- Holds the rubber edge of a barn floor scraper against its steel beam, from the front.
- Datum: floor level and the scraper's centre.
- Beam: 1,664 mm wide, with a flat front face from 39 to 108 mm above the floor.
- Rubber: 10 mm thick, from the floor up to 88 mm.
- Twelve M8 bolts, 64 mm above the floor, 140 mm apart, the first pair 70 mm either side of centre.
- The rubber's bolt slots reach from 58.5 to 77.5 mm. It is let down by up to 9.5 mm as it wears, and the slots must stay covered.
- Hinges at both ends begin 848 mm from the centre.
- Load: 1,100 N rearward, possibly on one spot.
- It scrapes through manure daily and is pressure washed. 400 a year.

Zinc would soon be scoured off this face, so the bar is 304, laser-cut flat and passivated.

It is 48 mm high, from 40 to 88 mm above the floor. The lower edge meets the start of the beam's flat face, so both grip the same band of rubber. With the rubber let down fully, the slots reach to 49 mm and still lie 9 mm inside the bar.

For the thickness I take the harshest case: 1,100 N midway between two bolts with no help from the rubber. The moment is 1,100 × 140/8 = 19 N m. At a bolt hole, 39 mm of metal 4 mm thick sees about 185 MPa, just under 304's proof stress of about 210 MPa. At 3 mm it would be near 330 MPa and stay bent.

The length is 1,644 mm, 10 mm short of the beam at each end and clear of the hinges. Corners are rounded to 4 mm.

The part in build123d (millimetres):

```python
"""Clamp bar. z = 0 is the bolt line, 64 mm above the floor; y = 0 is the face on the rubber, and -y points to the front."""

from build123d import *

BEAM_X = 832
BAR_T = 4
STRIP_BOLT_Z = 64
STRIP_BOLTS = [(140 * (k + 0.5), STRIP_BOLT_Z) for k in range(-6, 6)]


def holes(spots, diameter):
    """Round holes in the open sketch."""
    with Locations(*spots):
        Circle(diameter / 2, mode=Mode.SUBTRACT)


FRONT = Plane.XZ

with BuildPart() as bar:
    with BuildSketch(FRONT):
        RectangleRounded(2 * BEAM_X - 20, 48, 4)
        holes([(x, 0) for x, _ in STRIP_BOLTS], 9)
    extrude(amount=BAR_T)

result = bar.part
```
